Where two sensor leads cross the left edge of an aluminium slide plate, they need a small anchor, so that a tug from the robot's side never reaches the sensors.

The edge is a flat face, 25 mm from front to back. It has one M4 thread, 7 mm deep, 15 mm behind the front. The leads are 2.5 mm thick and cross from front to back, side by side. They are to be held by ordinary cable ties, up to 3.6 mm wide and 1.5 mm thick, at two places, so that they cannot pivot. Ties must be replaceable without taking the anchor off. The plate travels up and down by hand, and the anchor goes with it. We need 200 a year.

A milled 6061 block, 16 × 20 × 6 mm, is held by one screw. Half its 20 mm length fits between the thread and the plate's rear face, 10 mm away. A groove 10 mm wide and 1.5 mm deep keeps the leads side by side. The screw is a flat-head M4 × 10 (ISO 10642), flush in a 90° countersink of 9 mm, which stays 0.5 mm clear of the groove's walls; 5.5 mm of the screw enters the thread. The leads lie flat over it, where a cap head, 4 mm high, would lift them in the middle.

The groove is shallower than the leads are thick, so that the ties grip them: 2.5 mm less 1.5 mm leaves the leads 1 mm proud for the ties to press on. In a groove 5 mm deep, enough to bury a cap head, taut ties would rest on the walls with 2.5 mm free above the leads, and a tug could draw them through to the sensors.

Two tunnels, 4 mm wide and 2 mm high, cross the underside 6 mm either side of the screw. A tie threads through between block and plate, so it can be cut and replaced with the block in place. The 2.5 mm left above each tunnel, 2 mm where the countersink cuts into its edge, carries the tie's pull. The outer long edges are chamfered 0.5 mm where the ties bend over them.

The part in CadQuery (millimetres):

```python
"""Sensor block."""

import cadquery as cq

CLEAR = {2.5: 2.9, 3: 3.4, 4: 4.5, 5: 5.5, 6: 6.6}
LEAD_IN = 0.5
LOW = (True, True, False)
SADDLE_H = 6  # the leads stand 1 proud, for the ties to press on
SADDLE_W = 16
SADDLE_L = 20
SADDLE_GROOVE = 10
SADDLE_FLOOR = 4.5
SADDLE_SINK = 9  # flat-head M4
TIE_SLOT_W = 4
TIE_SLOT_H = 2
TIE_SLOT_Y = 6

floor = cq.Workplane("XY", origin=(0, 0, SADDLE_FLOOR))
groove = floor.box(SADDLE_GROOVE, SADDLE_L, SADDLE_H, centered=LOW)
tie_slots = (  # tunnels for two cable ties
    cq.Workplane("XY")
    .pushPoints([(0, -TIE_SLOT_Y), (0, TIE_SLOT_Y)])
    .rect(SADDLE_W, TIE_SLOT_W)
    .extrude(TIE_SLOT_H)
)

block = (
    cq.Workplane("XY")
    .box(SADDLE_W, SADDLE_L, SADDLE_H, centered=LOW)
    .edges("|Y and >Z")
    .chamfer(LEAD_IN)
    .cut(groove)
    .cut(tie_slots)
    .copyWorkplane(floor)  # the screw's head lies flush, under the leads
    .pushPoints([(0, 0)])
    .cskHole(CLEAR[4], SADDLE_SINK, 90)
)

result = block
```
